- A push key for a toy's hand controller, one of seven alike in a ring; 700,000 a year.
- Heights are from the controller's floor, in mm. The key stands on a rubber dome with a flat tip, 4.4 in diameter, at height 26. The dome pushes it up and lets it travel 1.
- It moves in a round hole, 8.4 in diameter, through a bezel that spans heights 27.6 to 29.2. The key goes in from below and must not come out at the top.
- Under the bezel, a radial rib 1.2 wide starts 4.3 from the key's axis and hangs down to height 25.4. It is there to stop the key turning, so that a symbol on the key stays upright.
- The keys' axes are 12 apart, and a larger key's flange comes within 6.4 of each axis.
- A finger presses with about 1.5 N. When fully pressed, the key must still stand above the bezel.

With 1 mm of travel and a bezel top at 29.2, the key's top goes to 31. It stands 1.8 mm proud at rest and 0.8 mm when pressed.

The body is 8 mm across, 0.2 mm clear all round in its hole. A flange 9.8 mm across and 1 mm thick stops it under the bezel and still clears the keys beside it. A notch 1.5 mm wide in the flange runs on the bezel's rib. At full travel the flange's lower face is at 25.6, so it never leaves the rib.

A solid cap would sink on its visible top. I mould it in ABS as a hollow cap with 1.2 mm walls and a central stem about 2.5 mm across, which stands on the rubber tip and puts the force in the middle. A solid stem would still leave a sink mark in the middle of the top: it would be 2.6 mm thick where it meets the 1.7 mm roof, and about 1 mm (60% of the roof) is the most that stays hidden. So the stem has a blind hole from its foot up to height 29.3, which leaves a ring 0.6 to 0.75 mm thick. The hole narrows from 1.2 mm across to 1.1, to slip off its core pin. The top is slightly domed, by 0.7 mm at its edge.

The part in build123d (millimetres):

```python
"""Key."""

from build123d import *

KEY_D = 8
KEY_SEAT = 26
KEY_TOP = 31
KEY_GUIDE_W = 1.2


def block(x0, x1, y0, y1, z0, z1):
    return Solid.make_box(x1 - x0, y1 - y0, z1 - z0, Plane((x0, y0, z0)))


BEZEL_UNDER = KEY_SEAT + 1.6
d = KEY_D
flange = BEZEL_UNDER
dome = 0.7
notched = True

r, low = d / 2, flange - 1
with BuildPart() as cap:
    with BuildSketch(Plane.XZ):
        with BuildLine():
            # The stem is cored up to the roof, so that the top doesn't sink
            Polyline((0, KEY_TOP), (0, KEY_TOP - 1.7), (0.55, KEY_TOP - 1.7), (0.6, KEY_SEAT), (1.2, KEY_SEAT), (1.3, KEY_TOP - 1.7), (r / 2 + 0.1, KEY_TOP - 1.7), (r - 1.4, KEY_TOP - 1.2 - max(dome, 0.6)), (r - 1.2, low), (r + 0.9, low), (r + 0.9, flange), (r, flange), (r - 0.05, KEY_TOP - dome))
            Bezier((r - 0.05, KEY_TOP - dome), (r - 0.3, KEY_TOP), (0, KEY_TOP))
        make_face()
    revolve(axis=Axis.Z)
    if notched:
        add(block(r + 0.05, r + 2, -KEY_GUIDE_W / 2 - 0.15, KEY_GUIDE_W / 2 + 0.15, low - 1, flange + 1), mode=Mode.SUBTRACT)

result = cap.part
```
